The electronics room of a wrist sensor is open at the bottom and needs a cover that can be removed to change the cable. Take the housing's foot face as zero, with up being into the room.

The opening is 49 mm across. Round it lies an O-ring, 51 x 1 mm, in a groove 0.75 mm deep, and outside that are four M2 threads on a 58 mm circle, from 0°, 4.7 mm deep. A fixed 3 mm dowel passes upward at radius 29.5, 165°. The robot-side floor is 2.3 mm below zero, in a 66 mm bore. A channel in this floor, 8 mm wide and 1.5 mm deep, runs from the middle out through the wall at 45°, for air and to drain coolant. Inside, board parts hang down to 1.1 mm above zero within radius 21.

The cover also carries an 8 mm adhesive vent patch on its dry side, which must breathe to the outside. Coolant may get underneath. 1,000 a year.

With only 2.3 mm below the foot, the cover is a flat 2 mm disc, which leaves 0.3 mm to the floor. Its M2 screws are countersunk because no head could stand proud there. M2 x 6 screws then reach 4 mm into the housing.

It is turned and parted from 6061-T6 bar, drilled on the mill and anodised black. A turned disc gives the O-ring a flat face, and the groove squeezes the 1 mm cord by 25 %.

A ring 1 mm high and 48.85 mm across centres the lid in the 49 mm opening. It is hollow to 46 mm, so the board's parts keep their full room and the vent has a flat place to stick. A 3 mm hole in the middle lets the vent breathe through the floor's channel. The dowel passes through a 3.4 mm hole outside the O-ring, so it opens no path into the room. The disc is 64 mm across and goes freely into the 66 mm bore.

CAD program (build123d, mm):

```python
"""Lid. z = 0 is its underside, 2 mm below the housing's foot face; up is into the room."""

import math
from build123d import *

LEAD_IN = 0.3  # chamfer of bores and spigots
RECESS_CORNER = 0.4
CLEARANCE = {2: 2.2, 3: 3.4, 4: 4.5, 6: 6.6}
COUNTERSINK = {2: 4.48, 3: 6.72}
DRILL_ANGLE = 140
FLAT = 180
DOWEL_D = 3
BASE_DOWEL_R = 29.5
BASE_DOWEL_ANGLE = 165
ROOM_D = 49
SMALL_THREAD = 2
LID_D = 64
LID_T = 2
LID_PILOT_D = ROOM_D - 0.15
LID_PILOT_BORE = 46
LID_PILOT_H = 1
LID_PCD = 58
LID_SCREW_COUNT = 4
BREATHER_HOLE = 3


def polar(radius, angle, z=0):
    return (radius * math.cos(math.radians(angle)), radius * math.sin(math.radians(angle)), z)


def drill_point(d, angle=DRILL_ANGLE):
    return round(d / 2 / math.tan(math.radians(angle / 2)), 3)


def bore_shape(steps, mouth, point=DRILL_ANGLE):
    """A hole down from z = 0 in steps of (diameter, depth), with a 90 degree mouth and the drill's point."""
    first, (last, deepest) = steps[0][0], steps[-1]
    outline, z = [(0, 0), (mouth / 2, 0)], (first - mouth) / 2
    for d, depth in steps:
        outline += [(d / 2, z), (d / 2, -depth)]
        z = -depth
    outline.append((0, -deepest - drill_point(last, point)))
    with BuildPart(mode=Mode.PRIVATE) as hole:
        with BuildSketch(Plane.XZ) as section:
            Polygon(*dict.fromkeys(outline), align=None)
        revolve(section.sketch, axis=Axis.Z)
    return hole.part


def countersunk_hole(d, depth, sunk=0):
    return bore_shape([(CLEARANCE[d], depth)], COUNTERSINK[d] + 2 * sunk, point=FLAT)


r, pilot, top = LID_D / 2, LID_PILOT_D / 2, LID_T + LID_PILOT_H
countersink = countersunk_hole(SMALL_THREAD, LID_T)
with BuildPart() as lid:
    with BuildSketch(Plane.XZ) as section:
        Polygon((0, 0), (r - LEAD_IN, 0), (r, LEAD_IN), (r, LID_T), (pilot, LID_T), (pilot, top - LEAD_IN), (pilot - LEAD_IN, top), (LID_PILOT_BORE / 2, top),
                (LID_PILOT_BORE / 2, LID_T), (0, LID_T), align=None)
        fillet(section.vertices().sort_by_distance((LID_PILOT_BORE / 2, LID_T))[0], RECESS_CORNER)
    revolve(axis=Axis.Z)
    Hole(BREATHER_HOLE / 2)
    with Locations(polar(BASE_DOWEL_R, BASE_DOWEL_ANGLE)):
        Hole(CLEARANCE[DOWEL_D] / 2)
    with PolarLocations(LID_PCD / 2, LID_SCREW_COUNT):
        add(countersink, rotation=(180, 0, 0), mode=Mode.SUBTRACT)

result = lid.part
```
